Inside the housing of a swinging ball launcher, a geared stepper drives a toothed sector. This part holds the motor and lets the tooth mesh be adjusted from outside.

Datum: the swing axis is x = 0, y = 0; the gearbox's front face is z = 0, with its shaft pointing up.
- Gearbox axis at x = −48, y = 0: pilot 16 across and 2 high, four M3 threads on a 26 circle. The 0.2 kg motor hangs below.
- The far wall's inner face is at y = 26. It has slots for two M3 screws, at x = −73 and −55, z = 10, with 1.2 of travel along x.
- Ribs on the near wall, at y = −26, leave a groove 3.2 high from z = −0.1, near x = −84 and −42.
- A circuit board stands on 3 mm spacers above, screwed at x = −72, y = ±17.
- Tooth force is 37 N, 23 above z = 0.
- 3,000 a year.

The motor must hang level, slide a little toward the sector, and be clamped from one side only. A flat plate with one upturned lip does this. It is 3 mm aluminium sheet, laser-cut and bent once, so it needs no die.

The plate's near edge slides in the 3.2 groove, which carries it while the mesh is set. The lip, 30 long and 16 high, lies on the far wall and has two tapped M3 holes for the screws in the slots. Three millimetres give six turns of thread, so no nuts are needed inside the closed housing. The board's two holes are tapped too. The lip's two holes and the board's hole at y = 17 come within 3 mm of the bend, which would pull them oval if they were cut in the flat; they would need about 6, twice the sheet. So these three are drilled 2.5 and tapped after bending.

The motor's pilot sits in a 16.2 hole, with 3.4 clearance holes round it. If the lip alone took the tooth force, 37 N × 23 mm on a 30 × 3 section would make 19 MPa, which half-hard sheet bears easily.

The part in CadQuery (millimetres):

```python
"""Motor bracket."""

import cadquery as cq

WALL = 2
BOX_HALF = 28
MODULE = 0.8
SECTOR_TEETH = 96
PINION_TEETH = 24
STEPPER_X = -MODULE * (SECTOR_TEETH + PINION_TEETH) / 2
BRACKET_T, BRACKET_Z, BRACKET_X, BRACKET_HALF = 3, 94, (-88, -30), BOX_HALF - WALL
BRACKET_LIP_X = (-79, -49)
BRACKET_LIP_TOP = 110
BRACKET_SCREW_X = (-73, -55)
BRACKET_SCREW_Z = 104
STEPPER_PCD = 26
STEPPER_PILOT = 16
BOARD_HOLES = [(-72, -17), (-72, 17)]


def make_bracket_plate():
    t, y, bend = BRACKET_T, BRACKET_HALF, BRACKET_HALF - 2 * BRACKET_T
    return (
        cq.Workplane("XY")
        .polyline([(BRACKET_X[0], 0.2 - y), (-36, 0.2 - y), (BRACKET_X[1], 6 - y), (BRACKET_X[1], bend), (BRACKET_X[0], bend)])
        .close()
        .extrude(t)
        .edges("|Z")
        .fillet(2)
        .copyWorkplane(cq.Workplane("XY", origin=(STEPPER_X, 0, 0)))
        .circle(STEPPER_PILOT / 2 + 0.1)  # the gearbox's face: pilot 16, four M3 on PCD 26
        .polarArray(STEPPER_PCD / 2, 45, 360, 4)
        .circle(1.7)
        .cutThruAll()
        .copyWorkplane(cq.Workplane("XY"))
        .pushPoints(BOARD_HOLES)
        .circle(1.5)
        .cutThruAll()
    )


def make_motor_bracket():
    t, y = BRACKET_T, BRACKET_HALF
    top = BRACKET_LIP_TOP - BRACKET_Z
    lip = (
        cq.Workplane("YZ", origin=(BRACKET_LIP_X[0], 0, 0))
        .moveTo(y - 2 * t - 0.1, 0)
        .lineTo(y - 2 * t, 0)
        .tangentArcPoint((y, 2 * t), relative=False)
        .lineTo(y, top)
        .lineTo(y - t, top)
        .lineTo(y - t, 2 * t)
        .tangentArcPoint((y - 2 * t, t), relative=False)
        .lineTo(y - 2 * t - 0.1, t)
        .close()
        .extrude(BRACKET_LIP_X[1] - BRACKET_LIP_X[0])
    )
    screws = (
        cq.Workplane("XZ", origin=(0, y, 0))
        .pushPoints([(x, BRACKET_SCREW_Z - BRACKET_Z) for x in BRACKET_SCREW_X])
        .circle(1.5)
        .extrude(t)
    )
    return make_bracket_plate().union(lip).cut(screws)


result = make_motor_bracket()
```
